Cables pass through the middle of a hollow gearbox in a robot's elbow, and this piece keeps them off the part that spins there at up to 3,300 rpm. Distances are backward from the gearbox's front face. The slowly turning output has a 54 mm seat from 0 to 24 mm, and the piece turns with it. The spinning part has a 56 mm bore from 25 to 101 mm. A fixed plate with a 58 mm hole stands from 109 to 115 mm. The piece goes in from behind, and must cover everything that spins. The cables need at least 45 mm of clear bore. 100 a year.

Only a thin tube fits between cables and spinning bore. It is 54.09 mm outside and 50 mm inside, which leaves the cables 5 mm more than they need. It clears the spinning part by 0.95 mm all round, and so can also be pushed through it from behind.

The 0.09 mm of interference holds it in the output with no screw. It squeezes the thin wall by 0.09 / 54, about 115 MPa in aluminium, well within 6061-T6. That much interference allows for the tolerance of a turned diameter, so nothing needs grinding.

The length is 113 mm: from flush with the front face to inside the fixed plate's hole, so no gap is left where a cable could touch the spinning part. All four edges are chamfered 0.5 mm, to start the press fit and to spare the cables. It is turned from tube, since solid bar would mostly become chips.

The model, in CadQuery:

```python
"""Guard tube. The gearbox's front face is at z = 196, and backward is -z."""

import cadquery as cq

LEAD_IN = 0.5
TURNED_TIGHT = 0.09


def sleeve(bore, d, z0, z1, c=LEAD_IN):
    """The profile of a ring with all four edges chamfered."""
    a, b = bore / 2, d / 2
    return [(a, z0 + c), (a + c, z0), (b - c, z0), (b, z0 + c), (b, z1 - c), (b - c, z1), (a + c, z1), (a, z1 - c)]


ROLL_OUT = (120, 196)
GUARD_TUBE = (50, 54)
ROLL_PLATE_X = (81, 87)
GUARD = sleeve(GUARD_TUBE[0], GUARD_TUBE[1] + TURNED_TIGHT, ROLL_PLATE_X[0] + 2, ROLL_OUT[1])

result = cq.Workplane("XZ").polyline(GUARD).close().revolve(360, (0, 0, 0), (0, 1, 0))
```
